We need the base plate of a small round robot that turns inside a 150 mm circle. Datum: its centre, x forward, y along the axle.

- Tyres, 43 mm across, their axle 5 mm above the deck: |y| = 42 to 61 mm. They may wander 0.7 mm inward.
- Two motor saddles on the deck: M2 screws with 5 mm washers at x = ±9.1, y = ±31.8. Keys 2 mm deep and 2.3 mm wide in y, centred on y = ±28.9, spanning |x| = 6.2 to 10.25.
- M3 posts at (-24.2, -24.1), (-22.9, 24.1), (27.9, -19.0), (27.9, 8.9).
- Skid cups at x = ±55, made for 13 mm holes and material 2.3 to 3.7 mm thick.
- Motor tabs at y = ±19, facing the centre; their wires must pass through.

Customers add sensors, boards and ties without drilling. Each wheel pushes up with as much as 2.4 N at |y| = 51.5. Loose bare wires must not short on it. 1,000 a year.

Loose wires rule out metal, and the loads are small, so I use 3 mm cast acrylic. Laser cutting needs no tool, and extra openings cost little. Everything therefore goes straight through.

The tyres' outer corners lie √(61² + 21.5²) = 64.7 mm from the centre, so a 130 mm disc covers them. Notches 50 mm long start at |y| = 41, 1 mm inside the tyres, and all outline corners are rounded to 0.5 mm.

Slots of 14 × 2.5 mm take the saddle screws. Each has a side notch 2.5 mm wide, which locates a key with 0.2 mm of play. The posts get 3.2 mm holes. The skid holes leave 3.5 mm to the rim.

A 20 mm square window passes the wires. Four curved slots at 58 mm radius take sensors, and straight slots and 32 holes of 3 mm take the rest.

On the line y = 0, 34 mm of width remains: 2.4 × 51.5/(34 × 3²/6) = 2.4 MPa.

CAD program (build123d, mm):

```python
"""Plate."""

from math import radians, tan
from build123d import *

DRAFT = 0.6  # degrees, on the walls of the moulded brackets, which are the motor saddles; the plate's own walls are straight
LEAN = tan(radians(DRAFT))
PLATE_D, PLATE_T = 130, 3
WINDOW = 20  # square opening for wires
NOTCH_L, NOTCH_Y = 50, 41  # wheel notches: length, and distance from the centre
CORNER_R = 0.5
HOLE_D, SLOT_W = 3, 3
GRID_HOLES = [(20, 10), (20, 20), (40, 10), (40, 20), (30, 40), (30, 50)]  # in each quarter
PAIRED_HOLES = [(-45, 15), (-25, 15), (23.5, 15)]  # left and right
SINGLE_HOLES = [(28, 20), (28, -10)]
LONG_SLOT_L, LONG_SLOT_X, LONG_SLOT_PITCH = 25, 30, 30  # six, along x
CROSS_SLOT_L, CROSS_SLOT_Y, CROSS_SLOT_XS = 20, 15, (-31.5, 33)  # four, along y
ARC_SLOT_R, ARC_SLOT_W, ARC_SLOT_FROM, ARC_SLOT_TO = 58, 4, 12.5, 48  # four, for sensors
MOTOR_SLOT_L, MOTOR_SLOT_W, MOTOR_SLOT_Y = 14, 2.5, 31  # four, under the brackets' ears
SHORT_SLOT_L, SHORT_SLOT_Y = 4.5, 19  # four, in line with them
SKID_X, SKID_HOLE_D = 55, 13
UNO_HOLES = [(14.0, 2.5), (15.3, 50.7), (66.1, 7.6), (66.1, 35.5)]
UNO_CORNER = (-38.2, -26.6)
UNO_HOLE_D = 3.2
POSTS = [(UNO_CORNER[0] + x, UNO_CORNER[1] + y) for x, y in UNO_HOLES]
EAR_W = 8.5
EAR_PITCH = 18.2  # between a bracket's two screws, and so between the motor slots
CHANNEL_R = 2  # corner radius of the bracket's channel, in which the motor lies
CHANNEL_PLAY = 0.04  # of the motor between the bracket's legs
KEY_W = 2.3
KEY_Y = -2.9
KEY_PLAY = 0.2
MOTOR_W = 12
MOTOR_H = 10
GEARBOX_L = 9
FACE_Y = 45  # the gearboxes' faceplates
EAR_Y = FACE_Y - GEARBOX_L - EAR_W / 2 + (MOTOR_H - CHANNEL_R) * LEAN  # the channel's corners touch the gearbox
LEG_X = (MOTOR_W + CHANNEL_PLAY) / 2 + MOTOR_H / 2 * LEAN  # the inside of a bracket's leg, at its foot
SIDES = (1, -1)


def both_ways(x, y):
    return [(x, y), (-x, -y)]


def quarters(x, y):
    return [(a * x, b * y) for a in SIDES for b in SIDES]


SPARE_HOLES = [at for hole in GRID_HOLES for at in quarters(*hole)] + [(x, side * y) for x, y in PAIRED_HOLES for side in SIDES] + SINGLE_HOLES
LONG_SLOTS = [(side * LONG_SLOT_X, row * LONG_SLOT_PITCH) for side in SIDES for row in (-1, 0, 1)]
CROSS_SLOTS = [(x, side * CROSS_SLOT_Y) for x in CROSS_SLOT_XS for side in SIDES]
MOTOR_SLOTS, SHORT_SLOTS = quarters(EAR_PITCH / 2, MOTOR_SLOT_Y), quarters(EAR_PITCH / 2, SHORT_SLOT_Y)
KEY_NOTCHES = quarters((LEG_X + EAR_PITCH / 2) / 2, EAR_Y + KEY_Y)
ARC_SLOTS = [ARC_SLOT_FROM, 180 - ARC_SLOT_TO, 180 + ARC_SLOT_FROM, 360 - ARC_SLOT_TO]  # the angles where they start
SKIDS = both_ways(SKID_X, 0)

with BuildPart() as plate:
    with BuildSketch() as outline:
        Circle(PLATE_D / 2)
        with Locations(both_ways(0, NOTCH_Y + PLATE_D / 4)):
            Rectangle(NOTCH_L, PLATE_D / 2, mode=Mode.SUBTRACT)
        Rectangle(WINDOW, WINDOW, mode=Mode.SUBTRACT)
        fillet([v for v in outline.vertices() if abs(v.X) < NOTCH_L], CORNER_R)
    extrude(amount=PLATE_T)
    with BuildSketch():  # slots
        with Locations(LONG_SLOTS):
            SlotOverall(LONG_SLOT_L, SLOT_W)
        with Locations(CROSS_SLOTS):
            SlotOverall(CROSS_SLOT_L, SLOT_W, rotation=90)
        with Locations(MOTOR_SLOTS):
            SlotOverall(MOTOR_SLOT_L, MOTOR_SLOT_W, rotation=90)
        with Locations(KEY_NOTCHES):  # under the brackets' legs
            SlotCenterToCenter(EAR_PITCH / 2 - LEG_X - KEY_PLAY, KEY_W + KEY_PLAY)
        with Locations(SHORT_SLOTS):
            SlotOverall(SHORT_SLOT_L, MOTOR_SLOT_W, rotation=90)
        for start in ARC_SLOTS:
            with BuildLine(mode=Mode.PRIVATE):
                path = CenterArc((0, 0), ARC_SLOT_R, start, ARC_SLOT_TO - ARC_SLOT_FROM)
            SlotArc(path, ARC_SLOT_W)
    extrude(amount=PLATE_T, mode=Mode.SUBTRACT)
    for d, places in ((HOLE_D, SPARE_HOLES), (UNO_HOLE_D, POSTS), (SKID_HOLE_D, SKIDS)):
        with Locations(places):
            Hole(d / 2)

result = plate.part
```
